- Left-hand propeller for an underwater vehicle's thruster; it must pull equally well ahead and astern.
- Drive: 0.8 N m at 3,000 rpm, 1.2 N m at peak. About 87 N of thrust is hoped for at rest.
- It turns in a duct of 103 mm bore.
- Datum: the hub's front face, aft positive. The carrier's arms end at -4, and a fixed guard begins at +23.
- Shaft 8 mm. A cross pin, 3 mm thick and 18 long, has its axis at +2. The thread for the M6 washer and nut begins at +19.8.
- 120 a year; sea water and sand. The blade shape may change after the first dives.

A blade shape that may change, at 120 a year, rules out a mould. Printing in PA12 powder gives twisted blades without tools, and nylon doesn't corrode.

The diameter is 100 mm, which leaves 1.5 mm to the duct. Three blades have a 90 mm pitch. Each section is two equal arcs with rounded 1.2 mm edges, so it works the same in both directions.

Nylon bends, so the blades are thick: about 7.4 mm at the hub, falling to 2.3 at the tip. At peak torque the thrust rises by half, to 130 N. With 43 N on each blade at 35 mm radius, the moment at the hub is 43 x 23 = 989 N mm. On a section of 22 x 7.4 mm that is about 11 MPa.

The hub is 24 mm across and 20 long, so the washer clamps it just past the start of the thread. A pocket in its front face, 18.6 x 3.3 mm and 3.5 deep, takes the pin. Torque thus bears on the 5 mm of pin at each side of the shaft and not on the bore.

CAD program (build123d, mm):

```python
"""Left propeller."""

import math
from build123d import *

hub_d, hub_z, hub_l = 24, 182, 20
drive_pin, drive_pin_z = (3, 18), hub_z + 2  # the cross pin that carries the propeller's torque and thrust
prop_d, prop_pitch, blades = 100, 90, 3
blade_edge = 1.2
blade_rows = [(8, 19, 8), (18, 27, 6.4), (29, 41, 4.8), (40, 52, 3.4), (51, 50, 2.2)]  # radius, chord, thickness: wet and at peak thrust a blade gives 1.2 mm, 4.5 from the carrier's arms
drive_d = 8
UP = (Align.CENTER, Align.CENTER, Align.MIN)


def polar(r, angle):
    return r * math.cos(math.radians(angle)), r * math.sin(math.radians(angle))


def rims(builder, *circles):
    """The circular edges (diameter, z) round the axis."""
    return [e for e in builder.edges().filter_by(GeomType.CIRCLE)
            if any(abs(2 * e.radius - d) < 1e-3 and (e.arc_center - Vector(0, 0, z)).length < 1e-3 for d, z in circles)]


def bored_through(d):
    Cylinder(d / 2, 1000, mode=Mode.SUBTRACT)


def blade_section(r, chord, thick):
    """Two arcs between round edges, the same ahead and astern."""
    lift, flank, edge = math.degrees(math.atan2(prop_pitch, 2 * math.pi * r)), (chord - blade_edge) / 2, blade_edge / 2
    with BuildSketch(Plane((r, 0, hub_l / 2), x_dir=(0, -polar(1, lift)[0], polar(1, lift)[1]), z_dir=(1, 0, 0)), mode=Mode.PRIVATE) as section:
        with BuildLine():
            for s in (1, -1):
                ThreePointArc((-s * flank, s * edge), (0, s * thick / 2), (s * flank, s * edge))
                ThreePointArc((s * flank, s * edge), (s * chord / 2, 0), (s * flank, -s * edge))
        make_face()
    return section.sketch


sections = [blade_section(*row) for row in blade_rows]
with BuildPart(mode=Mode.PRIVATE) as blade:
    loft(sections)
    Cylinder(prop_d / 2, hub_l, align=UP, mode=Mode.INTERSECT)
with BuildPart() as prop:
    Cylinder(hub_d / 2, hub_l, align=UP)
    chamfer(rims(prop, (hub_d, hub_l)), 1)
    with PolarLocations(0, blades):
        add(blade.part)
    bored_through(drive_d + 0.2)
    Box(drive_pin[1] + 0.6, drive_pin[0] + 0.3, drive_pin_z - hub_z + drive_pin[0] / 2, align=UP, mode=Mode.SUBTRACT)

result = prop.part
```
